The rider of a powered wheelchair steers by pressing on a mouse-shaped grip, and this is the front part of its top, under the fingers; nothing on it clicks. With the datum on the underside at the grip's stem, the base has a floor at 5 mm height, a rim 15 mm high that ends 66 mm forward, and two holes 34 mm forward and 18 mm to each side, from which 2.9 mm tapping screws rise 7 mm above the floor. The rear shell ends 14 mm forward, 76 mm wide and about 40 mm high, and the surface should run on from there; a leaning hand may put 100 N on the part, skin touches it all day, and 10 are needed a year.

The part is a thin, doubly curved shell with posts inside. At ten a year that suits sintered PA12, smoothed afterwards for the skin.

The surface continues the rear shell's section and falls toward the nose. The wall is about 3 mm over the fingers.

Two 7 mm posts reach below the shell's edge, down to the base's floor, and carry it alone under a light hand. Each has a 2.3 mm hole, 10 mm deep, for a tapping screw from below, so no screw shows on top. A hand's 100 N straight down between them puts only 1.5 MPa into them. At the nose, 28 mm ahead of them, about 12 N already bend them until the edge has sunk 0.6 mm and rests on the rim, which takes the rest. That bending adds some 5 MPa, and sintered PA12 bears over 40.

The edges stop 0.6 mm short of both the rim and the rear shell. Printed parts scatter by a few tenths, and without this gap the shell could sit on the rim instead of its posts and rock.

The model, in CadQuery:

```python
"""Mouse key."""

import math
import cadquery as cq


def polar(r, angle, about=(0, 0)):
    return about[0] + r * math.cos(math.radians(angle)), about[1] + r * math.sin(math.radians(angle))


MOUSE_WALL = 2.5
MOUSE_FLOOR = 5
MOUSE_ROWS = [(-62, 7, 7), (-59, 15, 13), (-53, 23, 19), (-44, 30, 26), (-30, 35, 34), (-14, 37, 39), (3, 38, 41), (20, 38, 39),
              (36, 37, 35), (48, 35, 31), (56, 31, 27), (61, 24, 23), (63, 16, 19)]
MOUSE_BAND_H, MOUSE_SEAM_X, MOUSE_SEAM = 15, 14, 0.6
MOUSE_SCREWS = [(34, -18), (34, 18)]


def mouse_body(wall=0):
    """The outer body, or with a wall the room inside, which is open below."""
    rows = MOUSE_ROWS[1:-1] if wall else MOUSE_ROWS
    arch = [polar(1, a) for a in range(0, 181, 15)]
    sections = []
    for x, half, high in rows:
        slim = wall * (2.4 if abs(x) > 50 else 1.2)
        points = [((half - slim) * math.copysign(abs(c) ** 0.7, c), (high - slim + 2) * abs(s) ** 0.7 - 2) for c, s in arch]
        section = (
            cq.Workplane("YZ", origin=(x - math.copysign(wall / 4, x), 0, 0))
            .spline(points, tangents=[(0, 1), (0, -1)])
            .close()
        )
        sections.append(section.val())
    return cq.Workplane(obj=cq.Solid.makeLoft(sections))


key_room = cq.Workplane(origin=(MOUSE_SEAM_X + MOUSE_SEAM, 0, MOUSE_BAND_H + MOUSE_SEAM)).box(
    100, 100, 100, centered=(False, True, False)
)
screws = cq.Workplane(origin=(0, 0, MOUSE_FLOOR)).pushPoints(MOUSE_SCREWS)
posts = screws.circle(7 / 2).extrude(40).intersect(mouse_body(MOUSE_WALL / 2))
pilots = (
    cq.Workplane(origin=(0, 0, MOUSE_FLOOR))
    .pushPoints(MOUSE_SCREWS)
    .circle(2.3 / 2)
    .extrude(10)
)

result = (
    mouse_body()
    .cut(mouse_body(MOUSE_WALL))
    .intersect(key_room)
    .union(posts)
    .cut(pilots)
)
```
